Design the end cap for an easel's legs. There are three on each, so 60,000 a year.

The leg is a painted square steel tube, 25.1 mm over the paint, with 2.5 mm corner radii and a 1 mm wall. A loose steel plate, 24.3 mm square and 1 mm thick, lies against its sawn end and goes inside the cap, so the tube won't cut through. Two of the legs stand about 18 degrees from vertical and the third 11.5 degrees, so the cap never meets the floor squarely. Each takes up to 98 N, or half as much again in overload.

The cap must grip tile and parquet without marking them. It must stay on when the easel is lifted or dragged, and be pushed on by hand at assembly. Nothing limits its outside size closely, but it should look like part of the leg.

Grip on the floor, grip on the tube and no marks all point to a soft material, and 60,000 a year pays for a mould. The cap is injection moulded in TPE.

It holds by stretch alone. The bore is 24.6 mm at the mouth, under the tube's 25.1. A ring 2 mm wide, 6 mm above the bore's floor, narrows it to 24.0. A 0.5 mm chamfer at the mouth starts the tube. The bore is 13.5 mm deep, so past the plate it holds 12.5 mm of leg.

The wall is an even 1.8 mm as moulded, and the sole is 2.5 mm. Since the legs lean, the cap stands on its lower rim, which is rounded to 1.6 mm so that it doesn't rest on a sharp edge.

Bore and outside both taper 0.6 degrees to leave the mould. The cap is 16 mm high and 28.2 mm across, only a little wider than the leg.

The part in CadQuery (millimetres):

```python
"""Foot. Soft cap over the tube; the floor of its bore is z = 0."""

import cadquery as cq

TUBE, TUBE_R = 25, 2.5
FOOT_HIGH, FOOT_WALL, DRAFT = 16, 1.6, 0.6
FOOT_SOLE, FOOT_GRIP, FOOT_LEAD = 2.5, 0.4, 0.5  # sole, how much the soft bore is under the tube, lead-in
RIB_Z, RIB_W, RIB_H = 6, 2, 0.3  # grip ring in the bore


def rounded_square(side, radius):
    return cq.Sketch().rect(side, side).vertices().fillet(radius)


deep = FOOT_HIGH - FOOT_SOLE
mouth = rounded_square(TUBE - FOOT_GRIP, TUBE_R - FOOT_GRIP / 2)

foot = (
    cq.Workplane("XY", origin=(0, 0, deep))
    .placeSketch(rounded_square(TUBE + 2 * FOOT_WALL, TUBE_R + FOOT_WALL))
    .extrude(-FOOT_HIGH, taper=DRAFT)
    .faces("<Z")
    .edges()
    .fillet(FOOT_WALL)
)
bore = (
    cq.Workplane("XY", origin=(0, 0, deep))
    .placeSketch(mouth)
    .extrude(-deep, taper=DRAFT)
)
foot = foot.cut(bore)
foot = (
    foot.faces(">Z")
    .edges(
        cq.selectors.BoxSelector(
            (-TUBE / 2, -TUBE / 2, 0), (TUBE / 2, TUBE / 2, FOOT_HIGH), boundingbox=True
        )
    )
    .chamfer(FOOT_LEAD)
)

rib_bore = (
    cq.Workplane("XY", origin=(0, 0, RIB_Z))
    .placeSketch(
        rounded_square(TUBE - FOOT_GRIP - 2 * RIB_H, TUBE_R - FOOT_GRIP / 2 - RIB_H)
    )
    .extrude(RIB_W)
)
rib = (
    cq.Workplane("XY", origin=(0, 0, RIB_Z))
    .placeSketch(mouth)
    .extrude(RIB_W)
    .cut(rib_bore)
)

result = foot.union(rib)
```
